We need the side wall of the electronics box at the back of a leg-exercise machine. Two per machine, 800 a year, and one shape should serve left and right.

Datum: y runs backwards from the machine's zero line, z up from the floor. These meet the wall:
- base tube, 22 mm steel, crossing at (242, 22);
- strut axle, 12 mm steel, at (270, 43), with a 40 mm disc of stainless steel 304 around it on the outer face;
- a steel cross bar, 16 wide and 5 high, its top at z = 63.5, centred on y = 253, put in from above;
- a folded steel tray, its underside at z = 7, from y = 214.5 to 388.

A plastic cover goes over everything. Its outside runs through (210, 0), (211.7, 67), (296, 67), (390.8, 50) and (392, 0), with corner radii 22, 120 and 14 from front to back; it is 2.5 mm thick. The strut can put 90 N m on one wall. Test staff need two bare M5 earth points, at (298, 32) and (373, 27).

Everything that meets this wall is steel and has to stay put under 90 N m, so I weld it all and make the wall from S235 plate, 4 mm thick. The stainless disc needs 309L filler; with plain steel filler its seam could turn brittle and crack. A laser cuts the outline and openings in one go, with no tool to pay for.

The outline follows the cover, 3.2 mm inside its outer face. That leaves 0.7 mm to the cover's inner face. The lower edge is level with the tray's underside, at z = 7.

Tube and axle pass through holes 0.2 mm over their size, 22.2 and 12.2 mm, so the plate itself locates them for welding. The cross bar gets a notch 16.3 mm wide, open at the top, with its floor at z = 58.5; the bar drops in and lies at the right height.

The earth points are M5 threads right through the plate, five turns each. A flat plate with through holes has no hand, so the same piece fits both sides.

The model, in build123d:

```python
"""Box end, lying flat: x here is the machine's y, y is the machine's z, and the plate's thickness runs along z."""

import math
from collections import namedtuple
from build123d import *

LOOP_D = 22
LOOP_Z = 22
LOOP_BACK = 242
END_T = 4
BOX_Z = 7
BOX_FRONT, BOX_BACK, BOX_TOP = 210, 392, 67
WALL = 2.5
BOX_CROWN = [(BOX_BACK, 0), (BOX_BACK - 1.2, 50, 14), (296, BOX_TOP, 120), (BOX_FRONT + 1.7, BOX_TOP, 22), (BOX_FRONT, 0)]
BOND_AT = [(298, 32), (373, 27)]  # two bare screws in each end, at which the earth bond is tested
BRIDGE_Y = 253
BRIDGE_W, BRIDGE_T, BRIDGE_TOP = 16, 5, 63.5  # the steel cross bar: width, height and top
STRUT_FOOT = (270, 43)
PIVOT_D = 12
PITCH = {3: 0.5, 4: 0.7, 5: 0.8, 6: 1, 8: 1.25, 10: 1.5}
DOWN = (0, 0, -1)


def sin(a):
    return math.sin(math.radians(a))


def tan(a):
    return math.tan(math.radians(a))


def rounded_edges(corners, closed):
    """Lines through corners (x, y) or (x, y, radius)."""
    spots, runs = [Vector(*c[:2]) for c in corners], []
    for k, (corner, p) in enumerate(zip(corners, spots)):
        if len(corner) < 3 or corner[2] <= 0:
            runs.append((p, None, p))
            continue
        a, b = (spots[k - 1] - p).normalized(), (spots[(k + 1) % len(spots)] - p).normalized()
        half = a.get_angle(b) / 2
        reach, inward = corner[2] / tan(half), corner[2] / sin(half) - corner[2]
        runs.append((p + a * reach, p + (a + b).normalized() * inward, p + b * reach))
    edges = []
    for k, run in enumerate(runs):
        if run[1] is not None:
            edges.append(Edge.make_three_point_arc(*run))
        ahead = runs[(k + 1) % len(runs)][0]
        if (closed or k + 1 < len(runs)) and (ahead - run[2]).length > 1e-6:
            edges.append(Edge.make_line(run[2], ahead))
    return edges


def facing_up(edges, plane):
    face = Face(Wire(edges))
    return plane * (face if face.normal_at().Z > 0 else -face)


def outline(corners, plane=Plane.XY):
    return facing_up(rounded_edges(corners, True), plane)


def half_section(*corners):
    """(radius, z) corners of a piece that is round about Z."""
    return outline(corners, Plane.XZ)


def shifted(corners, by, closed=True):
    """The same corners, moved to the left of their direction."""
    spots, out = [Vector(*c[:2]) for c in corners], []
    for k, (corner, p) in enumerate(zip(corners, spots)):
        a, b = (p - spots[k - 1]).normalized(), (spots[(k + 1) % len(spots)] - p).normalized()
        if not closed:
            a, b = (b if k == 0 else a), (a if k == len(spots) - 1 else b)
        q = p + Vector(-a.Y - b.Y, a.X + b.X) * (by / (1 + a.dot(b)))
        out.append((q.X, q.Y, *[r - by * math.copysign(1, a.cross(b).Z) for r in corner[2:]]))
    return out


Bore = namedtuple("Bore", "kind at along d depth through sink", defaults=(True, 0))  # kind: drill, ream or tap; sink: a 90 degree countersink's diameter


def pilot(bore):
    """Diameter and depth of the drill that goes first."""
    d = {"drill": bore.d, "ream": bore.d - 0.2, "tap": bore.d - PITCH.get(bore.d, 0)}[bore.kind]
    more = {"drill": 0, "ream": 1, "tap": 3 * PITCH.get(bore.d, 0)}[bore.kind]
    return round(d, 1) if d < 13 else math.floor(2 * d) / 2, bore.depth + (0 if bore.through else more)


def cut_bores(bores):
    for b in bores:
        (d, deep), r = pilot(b), b.d / 2
        mouth = [(b.sink / 2 + 0.5, -0.5), (r, b.sink / 2 - r)] if b.sink else [(r, -0.5)]
        floor = [(0, b.depth)] if b.through else [*([(d / 2, b.depth), (d / 2, deep)] if deep > b.depth else []), (0, deep + d / 2 / tan(59))]
        revolve(Plane(b.at, z_dir=b.along).location * half_section((0, -0.5), *mouth, (r, b.depth), *floor), Axis(b.at, b.along), mode=Mode.SUBTRACT)


def box_profile(inset, bottom=0, plane=Plane.YZ):
    corners = shifted(BOX_CROWN, inset, False)
    return outline([(corners[0][0], bottom), *corners[1:-1], (corners[-1][0], bottom)], plane)


END_BORES = [Bore("tap", (*p, END_T), DOWN, 5, END_T) for p in BOND_AT]

with BuildPart() as end:
    with BuildSketch():
        add(box_profile(WALL + 0.7, BOX_Z, Plane.XY))
        with Locations((LOOP_BACK, LOOP_Z)):
            Circle(LOOP_D / 2 + 0.1, mode=Mode.SUBTRACT)
        with Locations(STRUT_FOOT):
            Circle(PIVOT_D / 2 + 0.1, mode=Mode.SUBTRACT)
        with Locations((BRIDGE_Y, BRIDGE_TOP)):
            Rectangle(BRIDGE_W + 0.3, 2 * BRIDGE_T, mode=Mode.SUBTRACT)
    extrude(amount=END_T)
    cut_bores(END_BORES)

result = end.part
```
